A 230 V synchronous motor has two coils side by side, and one of these parts closes each end of each coil, leading its flux to a 30 mm rotor with 12 poles. Each part presents six poles, which interleave with the six of its partner at an air gap of 0.25 to 0.4 mm, and together they carry 0.19 mWb. The same part must serve all four places and set the two phases 15° apart. Each coil's bobbin is 13.5 mm long with a 36.4 mm bore, chamfered 0.7 mm at both ends. Its inner cheek has a nose 16 mm wide that begins 24.5 mm from the motor's axis; its outer cheek has a 2.9 mm peg 24 mm from the axis, opposite the nose. Both stand 1.9 mm proud. The flux returns through a steel can of 58 mm bore. At 60,000 motors a year, 240,000 are needed.

Flux sets the sheet. Six claw roots, each 10 mm wide in 2 mm steel, carry 0.19 mWb at 0.00019/(6 x 10 x 2 x 10⁻⁶) = 1.6 T. In 1.5 mm sheet it would be 2.1 T, and the steel would saturate. The roots can hardly be wider. Flat, their outer corners would pass the bobbin's bore with less than 0.2 mm to spare. Curved, they clear it by 18.2 - 17.35 = 0.85 mm, but roots wide enough for 1.5 mm sheet, 10 x 2/1.5 = 13.3 mm, would leave only about a third of the gap to the partner's claws, and more flux would leak past the rotor.

The part is stamped from soft DC01 steel, with the claws cut from the middle of the disc and bent up. They taper to 3.2 mm, which leaves a gap of about 2 mm to the partner's claws. The claws and their bends are curved about the motor's axis, to an inside radius of 15.35 mm on the claws, so the air gap is 15.35 - 15 = 0.35 mm across their whole width. Flat claws would hold it only at their centre lines. At the roots' edges it would reach √(15.35² + 5²) - 15 = 1.1 mm, where 0.4 mm is the most allowed. Reliefs beside each root free the bend.

A notch fits the bobbin's nose and a 3.1 mm hole fits its peg. The notch is centred 7.5° from a claw and the holes 22.5°, so partners interleave and the phases come out 15° apart. The 57.9 mm rim nearly touches the can, for an easy flux path.

CAD program (OpenSCAD, mm):

```openscad
// Yoke. An inner yoke is keyed by its notch, an outer one by a hole, so that the two phases stand half a pole apart.

$fn = 96;
eps = 0.01;

CAN_D = 60;
CAN_T = 1;
CAN_BORE = CAN_D - 2 * CAN_T;
STATOR_D = CAN_BORE - 0.1;
PLAY = 0.1;
YOKE_T = 2;
CLAWS = 6;
CLAW_H = 12.5;
CLAW_ROOT = 10;
CLAW_TIP = 3.2;
CLAW_BEND = 1;
CLAW_R = 1;
CLAW_RELIEF = 1.2;
POLE = 180 / CLAWS;
KEY_D = 3.1;
PEG_R = 24;
NOTCH_ANGLE = POLE / 4;
KEY_ANGLES = [for (a = [0, 180]) 2.75 * POLE + a];
NOSE_W = 16;
NOSE_FOOT = 24.5;
MAGNET_D = 30;
AIR_GAP = 0.35;
CLAW_FACE = MAGNET_D / 2 + AIR_GAP;
CLAW_FOOT = CLAW_FACE + YOKE_T + CLAW_BEND;

high = YOKE_T + CLAW_BEND;

function polar(r, angle, centre = [0, 0]) = centre + r * [cos(angle), sin(angle)];
function turn(p, angle) = [p.x * cos(angle) - p.y * sin(angle), p.x * sin(angle) + p.y * cos(angle)];

// Section of the bent strip, x outwards from the motor's axis and y up. Its foot runs on into the plate
module strip() {
    centre = [CLAW_FOOT, high];
    polygon(concat(
        [[CLAW_FOOT + CLAW_RELIEF, 0]],
        [for (a = [0:5:90]) polar(high, 270 - a, centre)],
        [[CLAW_FACE, CLAW_H + 1], [CLAW_FACE + YOKE_T, CLAW_H + 1]],
        [for (a = [0:5:90]) polar(CLAW_BEND, 180 + a, centre)],
        [[CLAW_FOOT + CLAW_RELIEF, YOKE_T]]
    ));
}

// Front view of the claw, with only the tip's corners rounded
module blade() {
    hull() {
        translate([-CLAW_ROOT / 2, -eps])
            square([CLAW_ROOT, high + eps]);
        offset(r = CLAW_R) offset(delta = -CLAW_R)
            polygon([
                [CLAW_ROOT / 2, high], [CLAW_TIP / 2, CLAW_H],
                [-CLAW_TIP / 2, CLAW_H], [-CLAW_ROOT / 2, high]
            ]);
    }
}

// The claws and their bends are curved about the motor's axis, which keeps the air gap even
module claw() {
    intersection() {
        rotate_extrude()
            strip();
        rotate([90, 0, 90])
            linear_extrude(CLAW_FOOT + 1)
                blade();
    }
}

module plate() {
    notch = [
        [CLAW_FOOT + CLAW_RELIEF, -CLAW_ROOT / 2], [CLAW_FOOT, -CLAW_ROOT / 2],
        [CLAW_FOOT, CLAW_ROOT / 2], [CLAW_FOOT + CLAW_RELIEF, CLAW_ROOT / 2]
    ];
    difference() {
        circle(d = STATOR_D, $fn = 360);
        polygon([for (k = [0:CLAWS - 1]) for (p = notch) turn(p, 2 * POLE * k)]);
        for (a = KEY_ANGLES)
            translate(polar(PEG_R, a))
                circle(d = KEY_D);
        rotate(NOTCH_ANGLE)
            translate([NOSE_FOOT - PLAY, -NOSE_W / 2 - PLAY])
                square([NOSE_W, NOSE_W + 2 * PLAY]);
    }
}

module yoke() {
    linear_extrude(YOKE_T)
        plate();
    for (k = [0:CLAWS - 1])
        rotate(2 * POLE * k)
            claw();
}

yoke();
```
